Under the belly of a small walking robot, a 620 g battery pack must be kept in its bay and be reachable with one hand tool. The bay's mouth is 141 x 73 mm, centred in a flat strip 88 mm wide; M3 threads lie on the centreline 78 mm either side of the middle, in a ledge 3 mm below the belly's surface, and the pack ends 2 mm deeper than the ledge, with a separate 3 mm foam pad to fill the gap. Allow for shocks of 5 g from the pack, and leave nothing standing out, since cloth is drawn over the belly; 5,000 are needed a year.

The pack pushes with 0.62 x 9.81 x 5 = 30 N on a cover held only at its two ends. I blank it from 3 mm 5052-H32 aluminium, which fills the ledge's depth. Over the 156 mm between screws it bends by 30 x 156³ / (48 x 70,000 x 182) = 0.19 mm. The same plate in PC-ABS, at about 2,400 MPa, would sag more than 5 mm.

It measures 170 x 81 mm with 12 mm corners. That fits the flat strip, rests 4 mm on each side of the mouth, and leaves 14.5 mm at each end for the screws. Both holes are countersunk for M3, so the heads lie flush under the cloth.

A flat blank with two drilled holes needs no forming; tumbling takes off the burrs.

The part in CadQuery (millimetres):

```python
"""Battery door. z = 0 lies on the shell's ledge."""

import cadquery as cq

CLEAR = {3: 3.4, 4: 4.5}  # clearance holes for M3 and M4
SINK = {3: 6.72, 4: 8.96}  # countersinks for ISO 10642
DOOR = (170, 81, 3)
DOOR_R = 12
DOOR_SCREWS = [(-78, 0), (78, 0)]


door = (
    cq.Workplane("XY")
    .box(*DOOR, centered=(True, True, False))
    .edges("|Z")
    .fillet(DOOR_R)
    .faces(">Z")
    .workplane(origin=(0, 0, DOOR[2]))
    .pushPoints(DOOR_SCREWS)
    .cskHole(CLEAR[3], SINK[3], 90)
)

result = door
```
